Floor of a closed, water-cooled plasma unit of up to 25 kg, bolted flat on a tool. Datum: gas axis and underside; x runs rearward, y to the left seen from the front.

- Outlet plate, 250 × 100 mm, lies on the floor. Its 96 mm boss stands 1 mm proud and must end 1 mm above the underside. Four M3 on 224 × 30 mm; 1/4-20 mounting screws pass from below on 230.6 × 76.2 mm.
- End caps: inner faces at x = -233.5 and 200.5, y = ±118.5. Three M3 each, 11 mm up, at y = 0 and ±103.
- Cover: x = -177 to 165, outer faces y = ±120.5, lower edge 17 mm up. The tray continues it flush.
- Side rails: outer faces y = ±118.5, from 5 mm up.
- Water manifold: M3 at x = 179.5, y = 42.15, 68.15 and 94.15.
- Leaks near (112, 0) and (150, 68) must drain.
- Seven separate M5 earth points.
- Nothing below the underside.
- 1,000 a year.

The boss stands 1 mm out of its plate and must stay 1 mm above the underside, so the floor is 2 mm thick. I use 5052-H32 sheet, laser cut, bent and powder coated: it bends at 2 mm inside radius, can be spot-welded to the rails, and needs no tooling at 1,000 a year. Powder insulates, so the seven M5 earth studs must be masked before coating, each with a spot 12 mm across round it on the floor's upper face, where the lug seats on bare metal.

A 97 mm opening leaves 0.5 mm round the boss. The side walls are 16.5 mm high, 0.5 mm short of the cover, and give the rails an 11.5 mm lap. They exist only between the end caps. Inside the caps the floor is 233 mm wide, 2 mm clear of each cheek, so no two walls meet in a corner.

The end walls are 20 mm high, with 4.2 mm holes for press-in M3 nuts. The seven M3 screws from below are countersunk, which keeps the underside flat. One 5 mm drain is at x = 132, just past the outlet plate's end at 125; the other is at the second place where leaks are expected.

CAD program (OpenSCAD, mm):

```openscad
/* Tray. */

$fn = 96;
eps = 0.01;

M5_D = 5;
UNC_QUARTER_CLEAR = 7.5;  // 1/4-20
SIDES = [-1, 1];

function grid(dx, dy) = [for (i = SIDES, j = SIDES) [i * dx / 2, j * dy / 2]];

LENGTH = 438;
WIDTH = 241;
FRONT = -235.5;
REAR = FRONT + LENGTH;
HALF = WIDTH / 2;
FRONT_CAP = 58;
REAR_CAP = 37;
SEAM = 0.5;
STRIP = 17;
FRONT_SEAM = FRONT + FRONT_CAP;
REAR_SEAM = REAR - REAR_CAP;
COVER_X = (FRONT_SEAM + REAR_SEAM) / 2;
COVER_L = REAR_SEAM - FRONT_SEAM - 2 * SEAM;
T = 2;
BEND_R = 2;
OUTER_R = BEND_R + T;
BRUSHED_EDGE = 0.3;  // on cover and tray, which are too large to tumble
END_FLANGE = 20;
END_ROW = 11;
END_PITCH = 103;
SINK_D = 6.3;
SINK_HOLE = 3.7;
CLINCH_SHANK = 4.2;  // M3
MOUNT_HOLES = grid(230.6, 76.2);
FLOOR_HOLES = grid(224, 30);
DRAINS = [[132, 0], [150, 68]];
DRAIN_D = 5;
EARTH_HOLES = [  // a stud for each lead
    [168, -15],    // inlet
    [148, -15],    // pin
    [85, -103],    // plate
    [105, -103],   // filter
    [125, -103],   // rear
    [-145, -103],  // front
    [80, 103],     // cover
];
RETURN_Y = HALF - 32.8;
PORT_PITCH = 39.1;
MANIFOLD_Y = RETURN_Y - PORT_PITCH / 2;
MANIFOLD_T = 28;
BOSS_H = 9.5;
BOSS_PROUD = 0.5;
MANIFOLD_L = MANIFOLD_T + BOSS_H;
MANIFOLD_X = REAR + BOSS_PROUD - MANIFOLD_L;
MANIFOLD_FEET = [for (y = [-26, 0, 26]) [MANIFOLD_X + MANIFOLD_T / 2, MANIFOLD_Y + y]];
OUTLET_BOSS = 96;
FLOOR_SCREWS = concat(FLOOR_HOLES, MANIFOLD_FEET);


// Holes through the floor.
module bore(places, d) {
    for (p = places)
        translate([p.x, p.y, -eps])
            cylinder(d = d, h = T + 2 * eps);
}

// Screw heads sit flush with the underside.
module countersink(places) {
    for (p = places)
        translate([p.x, p.y, -eps])
            cylinder(r1 = SINK_D / 2 + eps, r2 = SINK_HOLE / 2,
                     h = (SINK_D - SINK_HOLE) / 2 + eps);
    bore(places, SINK_HOLE);
}

// The outlet, with its edges broken on both sides of the sheet.
module outlet() {
    r = (OUTLET_BOSS + 1) / 2;
    wide = r + BRUSHED_EDGE + eps;
    rotate_extrude($fn = 360)
        polygon([
            [0, -eps], [wide, -eps], [r, BRUSHED_EDGE],
            [r, T - BRUSHED_EDGE], [wide, T + eps], [0, T + eps]
        ]);
}

// The sheet cut across: thickness along x, length along y.
module sheet_section(length, edge) {
    hull() {
        translate([0, edge - length / 2])
            square([T, length - 2 * edge]);
        translate([edge, -length / 2])
            square([T - 2 * edge, length]);
    }
}

// A bend and its wall, from the middle of the outer corner; out is +x, up is +z.
module flange(length, height, edge = 0) {
    // root in the floor
    translate([-OUTER_R - eps, 0, T])
        rotate([0, 90, 0])
            linear_extrude(2 * eps)
                sheet_section(length, edge);
    // bend
    translate([-OUTER_R, 0, OUTER_R])
        rotate([-90, 0, 0])
            rotate_extrude(angle = 90)
                translate([BEND_R, 0])
                    sheet_section(length, edge);
    // wall
    translate([-T, 0, OUTER_R - eps])
        hull() {
            translate([0, edge - length / 2, 0])
                cube([T, length - 2 * edge, height - OUTER_R - edge + eps]);
            translate([edge, -length / 2, 0])
                cube([T - 2 * edge, length, height - OUTER_R + eps]);
        }
}

module tray() {
    difference() {
        union() {
            translate([FRONT + T + OUTER_R, -HALF + OUTER_R, 0])
                cube([LENGTH - 2 * (T + OUTER_R), WIDTH - 2 * OUTER_R, T]);
            for (s = SIDES)
                translate([COVER_X, s * HALF, 0])
                    rotate(s * 90)
                        flange(COVER_L, STRIP - SEAM, BRUSHED_EDGE);
            // the edges inside the end caps are drawn square
            translate([FRONT + T, 0, 0])
                rotate(180)
                    flange(WIDTH - 2 * OUTER_R, END_FLANGE);
            translate([REAR - T, 0, 0])
                flange(WIDTH - 2 * OUTER_R, END_FLANGE);
        }
        outlet();
        // front and rear screws
        for (x = [FRONT, REAR - 2 * T], k = [-1, 0, 1])
            translate([x - eps, k * END_PITCH, END_ROW])
                rotate([0, 90, 0])
                    cylinder(d = CLINCH_SHANK, h = 2 * T + 2 * eps);
        bore(MOUNT_HOLES, UNC_QUARTER_CLEAR);
        bore(EARTH_HOLES, M5_D);
        bore(DRAINS, DRAIN_D);
        countersink(FLOOR_SCREWS);
    }
}

tray();
```
